On an underwater crawler track, one flat member ties together the outboard ends of everything inside the belt. Use the drive axle as origin, x forward and y up. M4 screws go into the gear case at (53, ±20), roller axles at (214, −24) and (246, −24), a tension bar at (266, 0), and the idler's axle at x 315, which shifts 5 each way. Coarser 4.2 mm screws enter a belt guide at (90, −31.5) and (172, −31.5). All these ends lie 32 from the belt's middle. The belt is 70 wide, its inner face runs 41.5 from the axles' line, and its lugs are 63 wide and may rub sideways. The sprocket's radius is 41.5. An M5 jack screw along y 0, threaded through the tension bar, pushes the idler's axle forward and so tensions the belt. Its head, 8 across flats, lies at x 243.5 to 247 and shifts with the idler; a nut of 8 across flats at x 255 to 260 locks it. Both must be reached from outside. Silt gets in and must get out. Sea water; 80 a year; a belt pulls 70 N, or 140 at peak.

Rubber lugs will brush along this plate in silty salt water, so I choose acetal: it slides well, doesn't corrode and weighs about half as much as aluminium. The part is flat, so it is laser-cut from 3 mm sheet. Three millimetres just fill the space from the spacers' ends to the belt's edge and leave 0.5 beside the lugs.

The plate is 80 high, which keeps it 1.5 inside the belt. Its rounded nose is centred at x 310, not 315, so the belt still clears it with the idler right back. At the other end a 43 mm radius is cut out round the sprocket.

Seven 4.5 mm holes take the fixed screws, and the idler's screw gets a slot with 10 of travel. A window of 22 by 40, from x 237 to 259, lets a spanner reach and swing on the lock nut, and on the jack screw's head wherever the idler stands. With the idler right back the head lies at x 238.5 to 242, so a window only 17 wide, from x 242, would miss it wholly. Three upright slots, 44 by 8, wash silt out.

The part in OpenSCAD (millimetres):

```openscad
// Outer plate.

$fn = 192;

CLEAR_M4 = 4.5;  // ISO 273, medium
SIGNS = [1, -1];
BELT_PITCH = 18;
TEETH = 15;
LUGS = 50;
WHEELBASE = (LUGS - TEETH) * BELT_PITCH / 2;
BELT_IN = 41.5;
LUG = [10, 7, 4.5];
LUG_TIP = BELT_IN - LUG[2];
PLATE_T = 3;
PLATE_R = 40;
PLATE_START = 24;
PLATE_RELIEF = 43;
CASE_SCREWS = [for (s = SIGNS) [53, s * 20]];
ROLLER_D = 26;
ROLLER_X = [214, 246];
ROLLER_Y = ROLLER_D / 2 - LUG_TIP;
GUIDE_T = 11;
GUIDE_SCREW_X = [90, 172];
GUIDE_Y = GUIDE_T / 2 - LUG_TIP;
BAR_X = 266;
TAKE_UP = 10;
PLATE_NOSE = WHEELBASE - TAKE_UP / 2;  // the belt clears the plates' noses even with the idler right back
// the belt is tensioned through the outer plate, even with the idler right back
SPANNER_AT = [248, 12];
SPANNER_WINDOW = [22, 40, 4];  // width, height, corner radius
// upright slots in the outer plate, through which silt washes out
DRAIN_AT = [for (x = [80, 150, 220]) [x, 9]];
DRAIN = [44, 8];  // overall length, width
PLATE_SCREWS = concat(CASE_SCREWS, [for (x = ROLLER_X) [x, ROLLER_Y]], [[BAR_X, 0]]);

// Slot along x, by the distance between its end centres
module slot(length, width) {
    hull()
        for (s = SIGNS)
            translate([s * length / 2, 0])
                circle(d = width);
}

module plate_outline() {
    difference() {
        // round the corners at the plate's start
        offset(r = 1.5) offset(delta = -1.5)
            difference() {
                union() {
                    translate([PLATE_START, -PLATE_R])
                        square([PLATE_NOSE - PLATE_START, 2 * PLATE_R]);
                    translate([PLATE_NOSE, 0])
                        circle(PLATE_R);
                }
                circle(PLATE_RELIEF);
            }
        translate([WHEELBASE, 0])
            slot(TAKE_UP, CLEAR_M4);
        for (p = concat(PLATE_SCREWS, [for (x = GUIDE_SCREW_X) [x, GUIDE_Y]]))
            translate(p)
                circle(d = CLEAR_M4);
    }
}

module outer_plate_outline() {
    difference() {
        plate_outline();
        translate(SPANNER_AT)
            offset(r = SPANNER_WINDOW[2])
                square([SPANNER_WINDOW[0] - 2 * SPANNER_WINDOW[2],
                        SPANNER_WINDOW[1] - 2 * SPANNER_WINDOW[2]], center = true);
        for (p = DRAIN_AT)
            translate(p)
                rotate(90)
                    slot(DRAIN[0] - DRAIN[1], DRAIN[1]);
    }
}

linear_extrude(PLATE_T)
    outer_plate_outline();
```
